- The palm half of a small robot's left forearm and fist. It encloses the elbow servo and shows a light.
- Datum: elbow axis = z, outward from the body; x toward the fingertips; y rearward on a hanging arm. The outer half meets it at z = 0, where the hand is 50 mm wide and ends at x = 60.
- Servo: x = -10 to 22, y = ±10, z = ±12.
- The upper arm's 12 mm boss reaches in along the axis to z = -13. Its cheek, 19.3 mm in radius, turns beyond z = -16.5.
- The elbow bends 80° from straight, toward -y. On a straight arm the upper arm's shell spans 91° to 224° about the axis, counted from x toward y.
- Screws from the outer half at (19, 19) and (38, -12).
- Lens: 20.9 mm, centre (39.2, 9.6, -26.5), facing (0.36, 0.26, -0.9); a 25 mm flange 7 mm behind its face.
- Three 1.1 mm cores enter toward the elbow axis at z = 0, from 20° off -x toward -y.
- Loads: 70 N pull, 0.6 N m. 20,000 a year.

The hand is all skin and servo, so the shell itself carries the load: PC-ABS, 1.8 mm thick, moulded along the elbow axis.

1. A closed barrel, 16 mm deep from the split, holds the servo's end. It stays 0.5 mm clear of the upper arm's cheek, and a 12.8 mm hole lets the boss through to the servo.
2. Ribs with a pocket cut into them hold the case with 0.05 mm of play on each side. They stop 8 mm from the split, so the cable can pass round the servo.
3. The fist's skin is cut back to a cuff round the elbow, which gives the upper arm room to fold.
4. The lens comes from inside. Its flange is cemented on a flat land, square to its slanted axis, behind a 21.1 mm hole.
5. Two screw bosses rise 0.8 mm past the split into the outer half and locate it.

Half of a 5.2 mm cable hole lies in the barrel's edge, so the cores are laid in, not threaded.

The part in build123d (millimetres):

```python
"""Left inner forearm. Drawn as the right one, with y to the front, and mirrored at the end, which turns y to the rear."""

import math
from bisect import bisect
from functools import cache
from itertools import accumulate
from build123d import *

FOREARM = 60
ARM_WALL = 1.8
RIB = 1.2
DRAFT = 1
RIB_DRAFT = 0.6
LEAD_IN = 0.4  # at the mouth of sockets, pockets and recesses
SMALL = dict(pilot=1.75, boss=4.8, recess=4.95, clear=2.5, well=5.0, floor=1.6, grip=4.9)  # tapping screw 2.2 x 6.5
SPIGOT = 0.8  # a boss enters its mating well by this
SERVO_NOSE = 10
SERVO_TAIL = 22
SERVO_SIDE = 10
SERVO_FACE = 12
HUB_D = 12
SEAT_PLAY = 0.05
FIST_ROWS = ((-3, -26, 22, -25, 26, 2.2, 2.6), (10, -27.5, 23, -27, 29, 2.2, 2.7), (24, -27.5, 23, -30, 30, 2.2, 2.7), (36, -27, 21, -28, 30, 2.2, 2.7),
             (47, -25, 16, -22, 27, 2.2, 2.6), (56, -19, 8, -13, 18, 2.1, 2.3), (FOREARM, -10, -1, -4, 6, 2, 2))
BARREL_R, BARREL_HALF, CHEEK_R, JOINT_GAP = 19, 16, 19.3, 0.5
CUFF = (-88, 52)  # the forearm's shell spans these angles about the elbow
FIST_SCREWS = [(19, -19), (38, 12)]
FIST_BOARD_AT = (37, -6, 8)
FIST_BOARD_HOLES = [(-2, -9.5), (-2, 9.5)]
FIST_FOIL, FIST_FOIL_AT = (14, 11, 0.1), (31.5, -6, 26.3)  # touch electrode under the back of the hand
LENS_D = 21
LENS_AT = (39.2, -9.6, -26.5)
LENS_WAY = (0.36, -0.26, -0.9)
LENS_FLANGE, LENS_DEEP = 25, 7
CABLE_SLOT, ELBOW_HOLE = 3.6, 160  # the cable's ways, and where it enters the barrel
UP = (Align.CENTER, Align.CENTER, Align.MIN)
CENTRE = [(0, 0)]


def lean(high, draft=DRAFT):
    return abs(high) * math.tan(math.radians(draft))


def polar(r, angle, about=(0, 0)):
    return about[0] + r * math.cos(math.radians(angle)), about[1] + r * math.sin(math.radians(angle))


def pegs(points, d, root, tip, draft=DRAFT, mode=Mode.ADD):
    """Round features along z: d across at the tip, drafted toward the root."""
    radii = (d / 2 + lean(root - tip, draft), d / 2)[:: 1 if root < tip else -1]
    with Locations(*[(x, y, min(root, tip)) for x, y in points]):
        Cone(*radii, abs(tip - root), align=UP, mode=mode) if draft else Cylinder(d / 2, abs(tip - root), align=UP, mode=mode)


def bores(points, d, mouth, end, draft=0):
    pegs(points, d, mouth, end, draft, Mode.SUBTRACT)


def blocks(boxes, root, tip, r=0, draft=DRAFT, mode=Mode.ADD):
    """Walls, ribs and pads along z: (x0, x1, y0, y1) at the tip, drafted toward the root."""
    made = []
    for x0, x1, y0, y1 in boxes:
        with BuildPart() as block:
            for z, more in ((root, lean(root - tip, draft)), (tip, 0)):
                with BuildSketch(Plane(((x0 + x1) / 2, (y0 + y1) / 2, z))):
                    size = abs(x1 - x0) + 2 * more, abs(y1 - y0) + 2 * more
                    RectangleRounded(*size, r + more) if r else Rectangle(*size)
            loft(ruled=True)
        made.append(block.part)
    add(made, mode=mode)


def pockets(boxes, mouth, end, r=0, draft=DRAFT):
    blocks(boxes, mouth, end, r, draft, Mode.SUBTRACT)


def ribs_x(spans, root, tip, thick=RIB):
    blocks([(x0, x1, y - thick / 2, y + thick / 2) for x0, x1, y in spans], root, tip, draft=RIB_DRAFT)


def ribs_y(spans, root, tip, thick=RIB):
    blocks([(x - thick / 2, x + thick / 2, y0, y1) for x, y0, y1 in spans], root, tip, draft=RIB_DRAFT)


def drafted(plan, root, tip, draft=DRAFT):
    """The plan, at its size on the root, narrowing toward the tip."""
    face = Pos(0, 0, root) * plan.face()
    return Solid.extrude_taper(face if face.normal_at().Z * (tip - root) > 0 else -face, (0, 0, tip - root), draft)


def rod(start, way, d, length):
    return Solid.make_cylinder(d / 2, length, Plane(start, z_dir=way))


def seat_pockets(boxes, tip, floor):
    """For the servo: cut into ribs that end at tip, with a lead-in there."""
    way = math.copysign(1, floor - tip)
    pockets(boxes, tip - way, floor, draft=RIB_DRAFT)
    pockets(boxes, tip - way * 0.1, tip + way * 2 * LEAD_IN, draft=30)


def bosses(points, screw, root, tip):
    pegs(points, screw["boss"], root, tip, RIB_DRAFT)


def pilots(points, screw, tip, floor):
    """Cored toward the wall's level, as deep as a pin of that size stands; true to size halfway down the screw's grip."""
    deep = min(abs(floor - tip), 8.5 * screw["pilot"])
    bores(points, screw["pilot"] - 2 * lean(deep - screw["grip"] / 2, RIB_DRAFT), tip, tip + math.copysign(deep, floor - tip), RIB_DRAFT)


def well_tubes(points, screw, root, tip):
    pegs(points, screw["well"] + 3, root, tip, RIB_DRAFT)


def wells(points, screw, mouth, tip, spigot=SPIGOT):
    """Each well's bore, its screw hole, and the recess that takes the mating boss."""
    way = math.copysign(1, mouth - tip)
    bores(points, screw["well"], mouth, tip + way * (spigot + screw["floor"]), RIB_DRAFT)
    bores(points, screw["clear"], mouth, tip - way)
    if spigot:
        bores(points, screw["recess"], tip - way, tip + way * spigot)
        bores(points, screw["recess"], tip, tip + way * 0.3, 45)


def arch(x, y0, y1, base, top, n, slope):
    """Half a section across x: y0 to y1 wide on base, up to top. n: 2 an ellipse, 6 nearly square. It leans in by slope, the draft."""
    y, half, high = (y0 + y1) / 2, (y1 - y0) / 2, top - base
    inward = min(slope * abs(high), 0.5 * half)
    turns = [k * math.pi / 400 for k in range(401)]
    rise = [math.sin(t) ** (2 / n) if 0 < k < 400 else 0 for k, t in enumerate(turns)]
    fine = [(y + (half - inward * r) * math.copysign(abs(math.cos(t)) ** (2 / n), math.cos(t)), base + high * r) for t, r in zip(turns, rise)]
    run = [0, *accumulate(map(math.dist, fine, fine[1:]))]
    spots = [(bisect(run, s := run[-1] * k / 12) - 1, s) for k in range(1, 12)]
    between = [[a + (b - a) * (s - run[i]) / (run[i + 1] - run[i]) for a, b in zip(fine[i], fine[i + 1])] for i, s in spots]
    points = [Vector(x, *point) for point in (fine[0], *between, fine[-1])]
    ways = [Vector(0, -inward, way * high).normalized() * (run[-1] / 12) for way in (1, -1)]
    return Edge.make_spline(points, ways, parameters=list(range(13)), scale=False)


def even(rows, count):
    """Rows at even steps, on curves that pass through the given ones and never overshoot them."""
    steps = [math.hypot(b[0] - a[0], max(abs(v - u) for u, v in zip(a[1:5], b[1:5]))) for a, b in zip(rows, rows[1:])]
    rates = [[(v - u) / h for u, v in zip(a, b)] for a, b, h in zip(rows, rows[1:], steps)]
    slopes = [rates[0], *([2 * p * q / (p + q) if p * q > 0 else 0 for p, q in zip(a, b)] for a, b in zip(rates, rates[1:])), rates[-1]]
    out = []
    for i in range(count):
        s, k = i * sum(steps) / (count - 1), 0
        while k < len(steps) - 1 and s > steps[k]:
            s, k = s - steps[k], k + 1
        t, h = s / steps[k], steps[k]
        out.append([(1 + 2 * t) * (1 - t) ** 2 * a + t * (1 - t) ** 2 * h * p + t * t * (3 - 2 * t) * b + t * t * (t - 1) * h * q
                    for a, b, p, q in zip(rows[k], rows[k + 1], slopes[k], slopes[k + 1])])
    return out


def inset(rows, wall):
    """The rows of the room inside a wall of that thickness, each with the steepness of its sides."""
    out = []
    for k, row in enumerate(rows):
        a, b = rows[max(k - 1, 0)], rows[min(k + 1, len(rows) - 1)]
        flare = [(b[i] - a[i]) / (b[0] - a[0]) * (-1) ** i for i in range(1, 5)]
        mean = sum(flare) / 4
        shift = wall * (1 if k == 0 else -1 if k == len(rows) - 1 else mean / math.hypot(1, mean))
        sides = [row[i] - (-1) ** i * (wall * math.hypot(1, f) - f * shift) for i, f in zip(range(1, 5), flare)]
        out.append((row[0] + shift, *sides, *row[5:], min(math.hypot(1, max(map(abs, flare[:2]))), 4)))
    return out


@cache
def skin(rows, wall=0, side=0, count=18):
    """A smooth solid along x through the rows, or the room inside its wall. side 1 or -1: only the half above or below z = 0, and a little past it."""
    sections = []
    for x, y0, y1, z0, z1, below, above, steep in inset(even(rows, count), wall):
        if side:
            base = -side * (1 + wall / 4)
            top, n = (z1, above) if side > 0 else (z0, below)
            sections.append(Wire([arch(x, y0, y1, base, top, n, lean(steep, 1.5)), Edge.make_line((x, y0, base), (x, y1, base))]))
        else:
            sections.append(Wire([arch(x, y0, y1, (z0 + z1) / 2, top, n, 0) for top, n in ((z1, above), (z0, below))]))
    return Solid.make_loft(sections)


def half_shell(outer, room, side=1):
    add(outer)
    add(room, mode=Mode.SUBTRACT)
    split(bisect_by=Plane.XY, keep=Keep.TOP if side > 0 else Keep.BOTTOM)


def wedge(angles, wall, side, about=(0, 0)):
    """The room between two planes through the elbow's axis, less a wall."""
    middle, half = sum(angles) / 2, (angles[1] - angles[0]) / 2
    apex = polar(wall / math.sin(math.radians(half)), middle, about)
    with BuildSketch() as plan:
        Polygon(apex, *[polar(130, a, apex) for a in (angles[0], middle, angles[1])], align=None)
    return drafted(plan.sketch, -3 * side, 40 * side)


@cache
def forearm(wall, side):
    """The mitten, cut back to its cuff and round the upper arm's cheek, and the barrel that holds the elbow servo."""
    with BuildPart() as keep:
        add(wedge(CUFF, wall, side))
        bores(CENTRE, 2 * (CHEEK_R + JOINT_GAP + wall), side * 41, side * (BARREL_HALF - wall), DRAFT)
    with BuildPart() as barrel:
        pegs(CENTRE, 2 * (BARREL_R - wall) - 0.6, -side * (1 + wall / 4), side * (BARREL_HALF - wall))
    with BuildPart() as half:
        add(skin(FIST_ROWS, wall, side))
        add(keep.part, mode=Mode.INTERSECT)
        add(barrel.part)
    return half.part


LENS_PLANE = Plane(LENS_AT, z_dir=LENS_WAY)
FIST_POSTS = [(FIST_BOARD_AT[0] + x, FIST_BOARD_AT[1] + y) for x, y in FIST_BOARD_HOLES]


def lens_seat():
    """A flat land for the lens's flange, inside the palm."""
    land = Plane(LENS_PLANE.from_local_coords((0, 0, -LENS_DEEP)), z_dir=LENS_WAY)
    with BuildPart() as seat:
        pegs([tuple(land.origin)[:2]], LENS_FLANGE, -31, -10)
        split(bisect_by=land)
    return seat.part


def forearm_shell(side):
    """side 1: the outer half, with the light board and the screw heads; side -1: the palm, with the lens."""
    root, tip = side * 31, side * (SERVO_FACE - 4)
    with BuildPart() as inside:
        ribs_y([(12, -30, 30), (0, 8, 30), (0, -30, -8)], root, tip)
        ribs_x([(a, b, y) for a, b in ((-25, -8), (12, SERVO_TAIL + 1.6)) for y in (-3, 3)], root, tip)
        seat_pockets([(-SERVO_NOSE - SEAT_PLAY, SERVO_TAIL + SEAT_PLAY, -SERVO_SIDE - SEAT_PLAY, SERVO_SIDE + SEAT_PLAY)], tip, side * (SERVO_FACE + SEAT_PLAY))
        if side > 0:
            well_tubes(FIST_SCREWS, SMALL, root, 0)
            bosses(FIST_POSTS, SMALL, root, FIST_BOARD_AT[2])
            blocks([around(FIST_FOIL, FIST_FOIL_AT, 0.3)], root, FIST_FOIL_AT[2], PAD_CORNER)
        else:
            add(lens_seat())
            bosses(FIST_SCREWS, SMALL, root, SPIGOT)
        add(forearm(ARM_WALL / 2, side), mode=Mode.INTERSECT)
    with BuildPart() as shell:
        half_shell(forearm(0, side), forearm(ARM_WALL, side), side)
        add(inside.part)
        bores(CENTRE, HUB_D + 0.8, side * (BARREL_HALF + 1), side * SERVO_FACE)
        add(rod((0, 0, 0), (*polar(1, ELBOW_HOLE), 0), 2 * CABLE_SLOT - 2, BARREL_R + 1).cut(rod((0, 0, -9), (0, 0, 1), 30, 18)), mode=Mode.SUBTRACT)
        if side > 0:
            wells(FIST_SCREWS, SMALL, root, 0)
            pilots(FIST_POSTS, SMALL, FIST_BOARD_AT[2], 21)
        else:
            pilots(FIST_SCREWS, SMALL, SPIGOT, -19)
            add(LENS_PLANE * rod((0, 0, -LENS_DEEP - 1), (0, 0, 1), LENS_D + 0.1, 12), mode=Mode.SUBTRACT)
    return shell.part


@cache
def make_right_inner_forearm():
    return forearm_shell(-1)


def around(size, at, more=0):
    return at[0] - size[0] / 2 - more, at[0] + size[0] / 2 + more, at[1] - size[1] / 2 - more, at[1] + size[1] / 2 + more


PAD_CORNER = 3
piece = make_right_inner_forearm()
plane = Plane.XZ

with BuildPart() as other:
    add(piece)
    mirror(about=plane, mode=Mode.REPLACE)

result = other.part
```
